When a facade washer's wheels drop into a recess, its brush comes too close to the pane. A disc at each end of the brush then has to meet the glass first and slide on it, as the driven brush turns faster than the washer travels.

- The brush's axis is normally 110 mm from the glass; the disc must then stay at least 5 mm clear.
- The next part of the washer is 15 mm from the glass and should not touch before the disc.
- It sits on a core of 100 mm outside diameter with three keyways at 120 degrees, 12 mm wide, floors 45 mm from the axis, outer edges rounded to 3 mm, and turns with it.
- Along the core it fills a 10 mm space between soft foam and a metal flange 115 mm across.
- Contact: up to 35 N, wet, at up to 60 rpm.

Glass must not be marked. 100 a year.

The radius must lie between 95 and 105 mm. I choose 100 mm, which leaves 10 mm to the glass in normal running and still touches 5 mm before the next part.

HDPE is softer than glass, slides well when wet and takes up no water. The outer edge on the flange's side has a 3 mm radius, so that a tilted disc doesn't run on a sharp corner. The thickness is the full 10 mm of the space, so the disc also backs the foam.

Three keys, 11.4 mm wide, carry it round with the core, and the bore has 0.3 mm of play.

At 100 a year a mould would not pay. The disc is routed from 10 mm sheet. The inner corners beside the keys therefore get a 3 mm radius, which a 6 mm cutter can reach.

The model, in build123d:

```python
"""Depth disc."""

import math
from build123d import *

DEPTH_DISC_D, DEPTH_DISC_T, DEPTH_DISC_R = 200, 10, 3  # 10 off the glass; meets it when the tyres drop into a recess
CORE_D = 100
CORE_PLAY = 0.3
KEYWAYS, KEYWAY_W, KEYWAY_FLOOR = 3, 12, 45  # car-wash core: three keyways at 120 degrees
UP = (Align.CENTER, Align.CENTER, Align.MIN)


def rims(part, *heights):
    """The round edges at these heights."""
    return [edge for edge in part.edges().filter_by(GeomType.CIRCLE) if any(abs(edge.center().Z - z) < 0.001 for z in heights)]


def keyed_bore(corner=0):
    """The hole of everything that is stacked on the core."""
    with BuildSketch() as bore:
        Circle(CORE_D / 2 + CORE_PLAY)
        with PolarLocations(KEYWAY_FLOOR + CORE_PLAY, KEYWAYS):
            Rectangle(KEYWAY_W, KEYWAY_W - 2 * CORE_PLAY, align=(Align.MIN, Align.CENTER), mode=Mode.SUBTRACT)
        if corner:
            fillet([v for v in bore.vertices() if math.hypot(v.X, v.Y) > CORE_D / 2], corner)
    return bore.sketch


with BuildPart() as disc:
    Cylinder(DEPTH_DISC_D / 2, DEPTH_DISC_T, align=UP)
    fillet(rims(disc, DEPTH_DISC_T), DEPTH_DISC_R)
    extrude(keyed_bore(DEPTH_DISC_R), amount=DEPTH_DISC_T, mode=Mode.SUBTRACT)

result = disc.part
```
